This part joins a prosthetic hand to its turning wrist. Datum: the arm's axis and the sliding face; plus is toward the forearm.

- Bush: 20 mm bore, 11.5 mm long; its 32 mm flange bears on the sliding face.
- Spring retainer: seats at +14.5, three M2.5 screws on a 7 mm radius.
- Electrical bushing: 8 mm across, from +2.1 to +12.1, with a 10 mm collar ahead of it. It enters from the hand with its leads, which turn off toward the back. An O-ring follows it.
- Chassis: ends at -8, spans 0.5 to 10.5 mm from the axis toward the back; two M3 cap screws 6 mm toward the back, 13 mm either side.
- Covers: 42.2 mm bore from -9 to -2; four radial M2 screws at -5.8, at 40, 140, 220 and 320° from the back.
- Stop pin: 3 x 10 mm, 18.6 mm toward the palm, 2.9 mm proud.

Outside 46 mm. Loads: 260 N clamping, 5.6 N m bending. 120 a year.

Nearly every interface is round and shares one axis, so the part is turned from 6061-T6 bar and the rest is milled and drilled afterwards.

The journal is 19.94 mm across and 14.5 mm long. At its root, where the lead bore is 10.5 mm, bending gives 5,600 N mm / 718 mm³ = 8 MPa, so strength does not call for a harder alloy. The bore narrows to 8 mm for the bushing, whose collar stops on the step; 2.4 mm remains behind it for the O-ring.

A 42 mm rim carries the covers, and a 46 mm collar, 2 mm thick, hides their edge. Across the front runs a channel 10.1 mm wide and 1 mm deep, which squares the chassis so that its two screws only clamp. Their heads sink 3.2 mm, below the sliding face. A 7 mm deep slot lets the leads turn off toward the back. The stop pin is pressed into a 2.99 mm hole.

The model, in CadQuery:

```python
"""Wrist platform.

Y runs along the arm's axis toward the forearm, X toward the back of the hand.
The sliding face is at Y = 4, so the brief's places are 4 less than the Y here.
"""

import cadquery as cq

LEAD_IN = 0.3
TAP_DRILL = {2: 1.6, 2.5: 2.05, 3: 2.5}
CLEAR = {2: 2.2, 2.5: 2.7, 3: 3.4, 4: 4.5}
DOWEL_PRESS = 0.01
CARRIER_FOOT = -2.5
KNUCKLE_X = 6
RIM_SCREWS = (40, 140, 220, 320)
RIM_SCREW_Y = -1.8
PLATE_T, PLATE_TOP = 3, KNUCKLE_X + CARRIER_FOOT
PLATE_X = PLATE_TOP - PLATE_T
PLATE_END = -4
WRIST_POST_TOP = 10.5
WRIST_SCREW = (6, 13)
WRIST_D = 46
RIM_D = 42
PLATFORM_FRONT = -5
COLLAR_Y = 2
WRIST_Y = 4
JOURNAL_D, JOURNAL_PLAY, JOURNAL_END = 20, 0.06, 18.5
SEAL_GLAND = 2.4
STOP_D = 3
STOP_R = 18.6
RETAINER_SCREWS_R = 7
CHANNEL = (PLATE_X - 0.05, WRIST_POST_TOP + 0.05)
RIM_THREAD = (5, 5.9)
RETAINER_THREAD = (5.7, 6.6)
COAX_D = 8
COAX_L = 10
LEAD_BORE = 10.5
LEAD_POCKET = (6, 7)


def radial(angle, radius, y):
    """A place that looks away from the arm's axis, at an angle from X toward Z."""
    return cq.Location((0, y, 0), (0, 1, 0), 90 - angle) * cq.Location((0, 0, radius))


def tapped(size, thread, depth):
    """A blind tapped hole with its drill's point."""
    core = TAP_DRILL[size] / 2
    return (
        cq.Workplane("XZ")
        .polyline([(0, 0), (size / 2, 0), (size / 2, -thread), (core, -thread), (core, -depth), (0, -depth - 0.6 * core)])
        .close()
        .revolve(360, (0, 0, 0), (0, 1, 0))
        .val()
    )


COAX_SEAT_Y = JOURNAL_END - SEAL_GLAND - COAX_L
WRIST_SCREW_SEAT = 0.8


def platform_profile():
    rim, journal = RIM_D / 2, (JOURNAL_D - JOURNAL_PLAY) / 2
    return [
        (LEAD_BORE / 2, PLATFORM_FRONT), (rim - LEAD_IN, PLATFORM_FRONT), (rim, PLATFORM_FRONT + LEAD_IN),
        (rim, COLLAR_Y), (WRIST_D / 2, COLLAR_Y), (WRIST_D / 2, WRIST_Y),
        (journal, WRIST_Y), (journal, JOURNAL_END - LEAD_IN), (journal - LEAD_IN, JOURNAL_END), (COAX_D / 2 + LEAD_IN, JOURNAL_END),
        (COAX_D / 2, JOURNAL_END - LEAD_IN), (COAX_D / 2, COAX_SEAT_Y + LEAD_IN), (COAX_D / 2 + LEAD_IN, COAX_SEAT_Y), (LEAD_BORE / 2, COAX_SEAT_Y)]


platform = cq.Workplane("XY").polyline(platform_profile()).close().revolve(360, (0, 0, 0), (0, 1, 0))

# Channel that squares the chassis, and a way for the lead over it
channel = (
    cq.Workplane("XY", origin=(CHANNEL[0], PLATFORM_FRONT, -WRIST_D))
    .box(CHANNEL[1] - CHANNEL[0], PLATE_END - PLATFORM_FRONT, 2 * WRIST_D, centered=False)
)
lead_pocket = (
    cq.Workplane("XZ", origin=(LEAD_POCKET[0] / 2, PLATFORM_FRONT, 0))
    .slot2D(LEAD_POCKET[0] + LEAD_BORE + 0.4, LEAD_BORE + 0.4)
    .extrude(-LEAD_POCKET[1])
)
platform = platform.cut(channel).cut(lead_pocket)

# Wrist screws and the stop's dowel, from the sliding face
sliding_face = cq.Workplane("ZX", origin=(0, WRIST_Y, 0))
platform = (
    platform.copyWorkplane(sliding_face)
    .pushPoints([(side * WRIST_SCREW[1], WRIST_SCREW[0]) for side in (-1, 1)])
    .cboreHole(CLEAR[3], 6, WRIST_Y - WRIST_SCREW_SEAT)
)
stop_hole_d = STOP_D - DOWEL_PRESS
platform = (
    platform.copyWorkplane(sliding_face)
    .pushPoints([(0, -STOP_R)])
    .cskHole(stop_hole_d, stop_hole_d + 2 * LEAD_IN, 90)
)

# Tapped holes in the rim and in the journal's end
rim_hole = tapped(2, *RIM_THREAD)
for angle in RIM_SCREWS:
    platform = platform.cut(cq.Workplane(obj=rim_hole.moved(radial(angle, RIM_D / 2, RIM_SCREW_Y))))

retainer_hole = tapped(2.5, *RETAINER_THREAD)
retainer_holes = (
    cq.Workplane("ZX", origin=(0, JOURNAL_END, 0))
    .polarArray(RETAINER_SCREWS_R, 90, 360, 3)
    .eachpoint(lambda loc: retainer_hole.moved(loc), True)
)
platform = platform.cut(retainer_holes)

result = platform
```
